- Two arms on one cross shaft raise a vehicle's drive unit by a roller on each side.
- Datum: the shaft's axis. The shaft is 22 in diameter, and the arm is fixed to it.
- Roller: diameter 16, 11 wide, centred 135 ahead and 16 above when the wheels just stand on the floor. It may wander a few millimetres fore and aft.
- The shaft turns about 7° up to lift, and 5.6° down to set the drive free.
- An inductive switch faces the side of one arm, 70 ahead and 12 below. It must be bare in the standing position and trip at about 5° down.
- Load: up to 800 N down at the roller, when the actuator that turns the shaft gives its full force.
- Beside one arm, a bearing block starts 4.5 outside its mid-plane.
- 400 a year, for dry indoor use.

The bearing block leaves 4.5 mm beside the mid-plane, so the arm is 8 mm thick. Height has to give the strength.

The roller's underside is 8 mm above the axis, so the top edge is flat there, from 110 mm ahead to the tip at 149 mm. Behind that it slopes up to a 38 mm hub.

The switch fixes the lower edge at 6 mm below the axis. That is 6 mm above the switch's centre when standing, and 70 × sin 5° = 6 mm brings it down to trip.

The weakest section is 60 mm ahead, 19 mm deep: 800 × 75 / 481 = 125 MPa. If one arm took both loads it would see about 250 MPa, so I choose S355.

The outline is a single laser cut with a 22.3 mm hole. It slips on the shaft, is welded on the side away from the bearing block, which stands only 0.5 mm off, and is plated with it.

CAD program (FreeCAD, mm):

```python
"""Lift arm."""

import math
import FreeCAD as App
import Part
from FreeCAD import Vector

FOLLOWER_D = 16
DRIVE_Y = 570
LIFT_ROLLER_Z = 216
LIFT_Y = 705
LIFT_Z = 200
LIFT_D = 22
ARM_T = 8
ARM_HUB = 38
ARM_FACE = LIFT_ROLLER_Z - FOLLOWER_D / 2 - LIFT_Z
LIFT_PROX_AT = (-70, -12)
ARM_EDGE = LIFT_PROX_AT[1] + 6  # the arm's lower edge comes to the switch's centre at about 5° down


def rounded(points, radii):
    """A polygon with a radius at each corner; 0 leaves it sharp."""
    points = [Vector(x, y, 0) for x, y in points]
    corners = []
    for i, (point, radius) in enumerate(zip(points, radii)):
        back = (points[i - 1] - point).normalize()
        ahead = (points[(i + 1) % len(points)] - point).normalize()
        half = back.getAngle(ahead) / 2
        setback = radius / math.tan(half)
        middle = point + (back + ahead).normalize() * (radius / math.sin(half) - radius)
        corners.append((point + back * setback, middle, point + ahead * setback))
    edges = []
    for i, (start, middle, end) in enumerate(corners):
        if radii[i]:
            edges.append(Part.Arc(start, middle, end).toShape())
        edges.append(Part.LineSegment(end, corners[(i + 1) % len(corners)][0]).toShape())
    return Part.Face(Part.Wire(edges))


def make_lift_arm():
    """Its flat top lies under the drive unit's roller, and its lower edge trips the switch.

    The shaft's axis is z; ahead is -x, up is +y, and z starts at one side face, not at the mid-plane.
    """
    tip, hub = DRIVE_Y - LIFT_Y - 14, ARM_HUB / 2
    profile = rounded([(0, hub), (-110, ARM_FACE), (tip, ARM_FACE), (tip, ARM_EDGE), (-60, ARM_EDGE), (0, -hub)], [0, 20, 3, 6, 40, 0])
    arm = profile.extrude(Vector(0, 0, ARM_T))
    part = Part.makeCylinder(hub, ARM_T).fuse(arm).removeSplitter()
    return part.cut(Part.makeCylinder((LIFT_D + 0.3) / 2, ARM_T + 2, Vector(0, 0, -1)))


result = make_lift_arm()
Part.show(result)
```
